A small drone's battery slides in from the tail, and a spring finger on the frame must lock it. The pouch offers nothing to lock on to, so design the piece that gives it a hold. 50,000 a year, plus spares.

Datum: centre of the battery's rear end face; z aft, y up. The head is 10.2 x 4.7 mm with 0.8 mm corners and 4 mm long; ahead of it the pouch is 12 x 6.5. A socket, 6.4 x 3.6, stands 1 mm aft, and a plug of that section follows to z = 4.

The finger comes from the front over the pouch, 6 mm wide, from y = 4.6 to 5.6. Its barb has a square front face at z = 5.4 and rises to y = 6.8. A thumb presses it down to let go, but never by more than 1.35 mm.

In a crash the battery pulls aft with 3 N.

The piece has to stay on the battery for life, so it is a sleeve glued over the head, with at least 0.05 mm for glue on each side. It is moulded in tough nylon, PA6. At 12 x 6.3 mm the sleeve stays within the pouch's outline. The 0.8 mm end wall has a window for the socket, with 0.2 mm of play.

On top stands a loop for the finger. Its roof is 0.2 mm above the finger and ends at z = 5, so the barb springs up behind it with 0.4 mm of play. The barb bears on about 0.7 mm of the roof's 0.8 mm edge: 3 N on 6 x 0.7 mm is 0.7 MPa.

The loop's floor is level with the pouch, which stops the finger after about 1.35 mm. It runs on 1.5 mm past the roof to lie under the barb, where the thumb presses. The front mouth is flared to find the finger, and two gussets brace the loop on the sleeve.

The model, in FreeCAD:

```python
"""Cell cap."""

import math
import FreeCAD as App
import Part
from FreeCAD import Vector

DRAFT = 0.7
SEAT_LEAN = math.tan(math.radians(0.55))  # the least draft, in the catch's way through the keeper
LEAD_IN = 0.3
CELL_W, CELL_T, CELL_L, CELL_CORNER = 12, 6.5, 50, 1.6  # the pouch, size code 651250; a longer one would make the craft tail-heavy
HEAD_W, HEAD_T, HEAD_L, HEAD_CORNER = 10.2, 4.7, 4, 0.8  # its tabs, protection board and socket
CELL_BOTTOM, CELL_FRONT = 9.8, -23
CELL_TOP, CELL_END = CELL_BOTTOM + CELL_T, CELL_FRONT + CELL_L + HEAD_L
TAIL_BRIDGE_T = 1.6  # the frame's bridge that carries the catch; stout, so that the catch doesn't twist it
GRIP_AT = 22.7
CATCH_W = 6
CATCH_T = 1
CATCH_L = 13
CATCH_PLAY = 0.4
CATCH_TRAVEL = 1.35  # down to the keeper's floor, which is flush with the pouch: 0.9 N, and 1% strain at the root
CELL_CAP_T, CELL_CAP_WALL, CELL_CAP_GAP, CELL_CAP_PLAY = 6.3, 0.8, 0.2, 0.05  # its thickness, its end wall, its rim off the pouch, and the glue line
KEEPER_W, KEEPER_WALL, KEEPER_PLAY, KEEPER_LIP = 8.4, 0.8, 0.2, 1.5  # the loop on the cap, its play round the finger, and its floor's reach under the barb
GUSSET_L, GUSSET_T = 3, 0.75  # two gussets brace the keeper on the sleeve
CATCH_ROOT, CATCH_UNDER = GRIP_AT + TAIL_BRIDGE_T / 2 - 0.1, CELL_TOP + CATCH_TRAVEL
CATCH_FACE, KEEPER_ROOF = CATCH_ROOT + CATCH_L, CATCH_UNDER + CATCH_T + KEEPER_PLAY
KEEPER_L = CATCH_FACE - CATCH_PLAY - CELL_END
BT_SOCKET = (6.4, 3.6, 1)


def rounded_rectangle(width, height, radius, y=0, z=0):
    """A wire parallel to XY, centred on (0, y, z)."""
    a, b = width / 2, height / 2
    i, j = a - radius, b - radius
    up = Vector(0, 0, 1)
    return Part.Wire([
        Part.makeLine(Vector(-i, y - b, z), Vector(i, y - b, z)),
        Part.makeCircle(radius, Vector(i, y - j, z), up, 270, 360),
        Part.makeLine(Vector(a, y - j, z), Vector(a, y + j, z)),
        Part.makeCircle(radius, Vector(i, y + j, z), up, 0, 90),
        Part.makeLine(Vector(i, y + b, z), Vector(-i, y + b, z)),
        Part.makeCircle(radius, Vector(-i, y + j, z), up, 90, 180),
        Part.makeLine(Vector(-a, y + j, z), Vector(-a, y - j, z)),
        Part.makeCircle(radius, Vector(-i, y - j, z), up, 180, 270),
    ])


def drafted_block(width, height, radius, length, draft, y=0):
    """A rounded block from z = 0 to z = length, which narrows by the draft on every side."""
    inset = abs(length) * math.tan(math.radians(draft))
    start = rounded_rectangle(width, height, radius, y)
    stop = rounded_rectangle(width - 2 * inset, height - 2 * inset, radius - inset, y, length)
    return Part.makeLoft([start, stop], True, True)


def side_prism(points, x, width):
    """A prism along x, from the (y, z) points of its profile."""
    corners = [Vector(x, y, z) for y, z in points]
    return Part.Face(Part.makePolygon(corners + corners[:1])).extrude(Vector(width, 0, 0))


def keeper_way():
    """The way for the catch through the cap's keeper; it widens toward the nose, and its mouth is flared."""
    end, high = KEEPER_L + KEEPER_LIP, KEEPER_ROOF - CELL_TOP
    sections = []
    for z, flare in ((end, 0), (LEAD_IN, 0), (0, LEAD_IN / 2)):
        grow = (end - z) * SEAT_LEAN
        x = CATCH_W / 2 + KEEPER_PLAY + grow + flare
        low = CELL_T / 2 - grow
        top = low + high + 2 * grow + flare
        sections.append(Part.makePolygon([
            Vector(-x, low, z), Vector(x, low, z), Vector(x, top, z), Vector(-x, top, z), Vector(-x, low, z),
        ]))
    return Part.makeLoft(sections, True, True)


def make_cell_cap():
    """Glued over the cell's head, within the pouch's outline, along z from the head's end. The catch passes through the keeper on its top."""
    rim, end = CELL_CAP_GAP - HEAD_L, KEEPER_L + KEEPER_LIP
    floor, roof = CELL_T / 2, KEEPER_ROOF - CELL_BOTTOM - CELL_T / 2
    cap = drafted_block(CELL_W, CELL_CAP_T, CELL_CORNER, CELL_CAP_WALL, DRAFT)
    cap = cap.fuse(drafted_block(CELL_W, CELL_CAP_T, CELL_CORNER, rim, DRAFT)).removeSplitter()

    # The keeper, whose floor runs on under the barb
    keeper = drafted_block(KEEPER_W, roof - floor + 2 * KEEPER_WALL, KEEPER_WALL / 2, end, DRAFT, (floor + roof) / 2)
    keeper = keeper.cut(side_prism(
        [(floor + LEAD_IN, end), (roof - LEAD_IN, KEEPER_L), (roof + 2 * KEEPER_WALL, KEEPER_L), (roof + 2 * KEEPER_WALL, end)],
        -KEEPER_W, 2 * KEEPER_W))
    cap = cap.fuse(keeper).removeSplitter()
    cap = cap.cut(keeper_way())
    gussets = [
        side_prism([(floor - LEAD_IN, -GUSSET_L), (roof, 0), (floor - LEAD_IN, 0)], x, GUSSET_T)
        for x in (KEEPER_W / 2 - GUSSET_T, -KEEPER_W / 2)
    ]
    cap = cap.multiFuse(gussets).removeSplitter()

    # The seat for the head, and the window for the socket
    cap = cap.cut(drafted_block(HEAD_W + 2 * CELL_CAP_PLAY, HEAD_T + 2 * CELL_CAP_PLAY, HEAD_CORNER, rim, -DRAFT))
    window = rounded_rectangle(BT_SOCKET[0] + 2 * KEEPER_PLAY, BT_SOCKET[1] + 2 * KEEPER_PLAY, LEAD_IN)
    cap = cap.cut(Part.Face(window).extrude(Vector(0, 0, CELL_CAP_WALL)))
    return cap.removeSplitter()


result = make_cell_cap()
Part.show(result)
```
